Belts in a robot's joints are tensioned by shifting the motor's plate, and this small part does the shifting.

- The plate is 6 thick. An M4 cap screw, with a head 7 across, passes through it into a fixed post.
- Round that screw the plate has a slot 8 wide, which runs across the belt's direction and lets whatever fills it move 1.5 sideways.
- The plate must be pushed 1 mm either way along the belt, against a belt pull of about 90 N, and must stay there while the screw is tightened.
- The fitter sets the tension with a torque driver from above.
- The same screw then clamps the plate to its post.
- On the same side of the belt a second M4 screw holds the plate to another post, through a slot that runs along the belt.
- Two are used on each of three plates in an arm: 1,800 a year.

Turning a round piece about an off-centre hole gives a fine push in little room. With the hole 1 mm off centre, a quarter turn either way moves the plate by the full 1 mm, while the slot takes up the sideways motion.

The body is 7.9 across, 0.1 under the slot. The 4.2 hole then leaves 0.85 mm of wall on the thin side, which is why I choose steel. A free-cutting grade suits 1,800 small turned parts a year, and blackening keeps off rust.

The body is 5 long in a 6 mm plate, so it never touches the post, and the head above bears on the plate and clamps it. That head is a hexagon 10 across flats and 2.5 thick, for the driver's socket. The offset screw head reaches 3.5 + 1 = 4.5 from the centre, so it still lies wholly on the hexagon. A 0.5 chamfer leads the body into the slot.

The bush can't be trusted to hold itself. Half the belt's pull, 45 N on a lever of up to 1 mm, turns it back with 45 N·mm, while friction of 0.15 on body and hole resists with only 0.15 × 45 × (3.95 + 2.1) = 41 N·mm. The driver's socket also covers the bush's own screw. So the driver stays on the bush until the plate's second screw on that side is tight, and the bush's screw is tightened last.

The part in FreeCAD (millimetres):

```python
"""Eccentric bush M4."""

import math
import FreeCAD as App
import Part
from FreeCAD import Vector

LEAD_IN = 0.5
ECCENTRIC, BUSH_HEX, BUSH_HEAD, BUSH_LONG, BUSH_PLAY = 1, 10, 2.5, 5, 0.1
m, bush = 4, 8


def turned(profile):
    """A solid of revolution about the Z axis, from (radius, height) corners."""
    points = [Vector(0, r, z) for r, z in profile]
    face = Part.Face(Part.makePolygon(points + points[:1]))
    return face.revolve(Vector(0, 0, 0), Vector(0, 0, 1), 360)


def bush_profile(bush):
    """An eccentric bush before its head is milled. The head stands on z = 0."""
    r, corner = (bush - BUSH_PLAY) / 2, BUSH_HEX / 2 + 0.7
    return [(0, -BUSH_LONG), (r - LEAD_IN, -BUSH_LONG), (r, LEAD_IN - BUSH_LONG), (r, 0), (corner, 0), (corner, BUSH_HEAD - 0.4), (corner - 0.4, BUSH_HEAD), (0, BUSH_HEAD)]


def bush_hole(m):
    return Part.makeCylinder((m + 0.2) / 2, BUSH_HEAD + BUSH_LONG, Vector(0, ECCENTRIC, -BUSH_LONG))


def hexagon(flats, start, end):
    r = flats / 2 / math.cos(math.radians(30))
    points = [Vector(r * math.cos(math.radians(a)), r * math.sin(math.radians(a)), start) for a in range(0, 360, 60)]
    outline = Part.Face(Part.makePolygon(points + points[:1]))
    return outline.extrude(Vector(0, 0, end - start))


def eccentric_bush(m, bush):
    body = turned(bush_profile(bush))
    body = body.common(hexagon(BUSH_HEX, -BUSH_LONG, BUSH_HEAD))
    return body.cut(bush_hole(m))


result = eccentric_bush(m, bush)
Part.show(result)
```
